Belts on a three-axis robot are tensioned by pulling the idler's slide outward with an M3 screw. This part is the fixed abutment that the screw's head pulls against. Each robot has three, so 1,500 are needed a year.

Measure from the idler's axis outward, and sideways from the belt's centre line.

- The axis profile has a flat back with M3 threads, 6 deep, 18 outward and 13 to either side.
- The idler's slide is 8 thick and lies on the same face. Its end is at 9 and can come out to 12.
- The jack screw's thread is in that end, 6.5 to one side and at half the slide's thickness.
- A wall stands 32 outward, with a hole through which a key reaches the screw. Side walls are 30 from the centre line.
- Belt pull on the screw: 200 N at most.

The screw's line is 4 mm above the profile, half the slide's thickness. A bar 8 mm thick therefore puts the hole at its own middle. I laser-cut it from S235 plate, 8 x 36 mm, drill it and zinc it.

Standing at 14 to 22 mm, it leaves 2 mm to the slide at the end of its travel, and 10 mm for the screw's head and key before the wall.

Two 3.4 mm holes, 26 mm apart, hold it to the profile. The jack's hole, also 3.4 mm, crosses the bar 6.5 mm from the middle. That leaves about 3 mm of metal between it and the nearer fixing hole.

With 200 N there, the bar bends between its screws with 975 N mm. The section at the hole has a modulus of 49 mm³, so the stress is 20 MPa.

CAD program (FreeCAD, mm):

```python
"""Jack block. X points outward and Y to the jack screw's side, from the bar's middle, which stands 18 outward from the idler's axis.
Z = 0 is the face under the fixing screws' heads; the face at Z = 8 lies on the profile."""

import FreeCAD as App
import Part
from FreeCAD import Vector

UP = Vector(0, 0, 1)
LEFT = Vector(-1, 0, 0)
BOTH = (-1, 1)
CLEARANCE = {3: 3.4, 4: 4.5, 5: 5.5, 6: 6.6, 8: 9.0, 10: 11.0}


def clear(m, at, way, depth):
    return [Part.makeCylinder(CLEARANCE[m] / 2, depth, Vector(*p), way) for p in at]


jack_screw_y = 13
tensioner_t = 8
jack_y = 6.5
jack_width = 8


def jack_block_blank():
    blank = Part.makeBox(jack_width, 36, tensioner_t, Vector(-jack_width / 2, -18, 0))
    corners = [e for e in blank.Edges if e.BoundBox.ZLength > tensioner_t / 2]
    return blank.makeFillet(1, corners)


jack_block_holes = {
    "floor": clear(3, [(0, s * jack_screw_y, 0) for s in BOTH], UP, tensioner_t),
    "jack": clear(3, [(jack_width / 2, jack_y, tensioner_t / 2)], LEFT, jack_width),
}


def make_jack_block():
    jack = jack_block_blank()
    for holes in jack_block_holes.values():
        for hole in holes:
            jack = jack.cut(hole)
    return jack


result = make_jack_block()
Part.show(result)
```
